- Shields the body of a laser scanner behind the rear corner of a driverless carrier's tower, and shows an amber reflector to the side.
- Measured from the tower's rear face (x, forward), the centreline (y) and the floor (z).
- It is held on the edge of a shelf: outer face at y 388, z 180 to 192, x -108 to -4, with M5 threads at x -98 and -30, z 186.
- The scanner hangs under that shelf. Its body fills x -90 to -10 and z 144 to 180, out to y 385. Its window is below z 144 and must see out.
- The reflector is self-adhesive, 40 x 40 x 4, centred at x -69, z 170.
- Nothing may stand out beyond y 400.
- Passing cages and feet knock it; floors are mopped.
- 100 a year, left and right.

A flat plate does the whole job: 3 mm S355, laser-cut and powder coated, 104 long and 46 high with 6 mm corners. It needs no bend, so one piece fits both sides.

The top is flush with the shelf at z 192. The lower edge stops at z 146, which covers all but 2 mm of the scanner's body and leaves the window free. Between the two 5.5 mm screw holes there is room for the reflector, 4 mm clear of the nearer screw head. With the reflector on, the stack ends at y 395.

Below the shelf the plate hangs free for 34 mm. Over its 104 mm length the bending section is 156 mm³, so its lower edge yields only at about 355 x 156 / 34 = 1.6 kN. It can be unscrewed and replaced after a hard knock.

The model, in CadQuery:

```python
"""Fender. x and z are measured as in the brief; y = 0 is the middle of the plate's thickness, which lies 389.5 from the carrier's centreline."""

import cadquery as cq

PLATE = 12
GUARD_TOP = 192  # a finger's gap under a cage that stands on the floor
FLANK_Z = GUARD_TOP - PLATE
FENDER_X = (-108, -4)
FENDER_Z = (146, GUARD_TOP)
FENDER_T = 3
FENDER_SCREW_X = (-98, -30)
CLEAR = {3: 3.4, 4: 4.5, 5: 5.5, 6: 6.6, 8: 9, 10: 11, 12: 13.5}  # clearance holes
FENDER_SCREWS = [(x, FLANK_Z + PLATE / 2) for x in FENDER_SCREW_X]


def side_plane(y=0):
    """x and z, seen from the near side; it extrudes toward -y."""
    return cq.Workplane("XZ", origin=(0, y, 0))


result = (
    side_plane(FENDER_T / 2)
    .moveTo(sum(FENDER_X) / 2, sum(FENDER_Z) / 2)
    .rect(FENDER_X[1] - FENDER_X[0], FENDER_Z[1] - FENDER_Z[0])
    .extrude(FENDER_T)
    .edges("|Y")
    .fillet(6)
)
screw_holes = side_plane(FENDER_T / 2).pushPoints(FENDER_SCREWS).circle(CLEAR[5] / 2).extrude(FENDER_T)
result = result.cut(screw_holes)
```
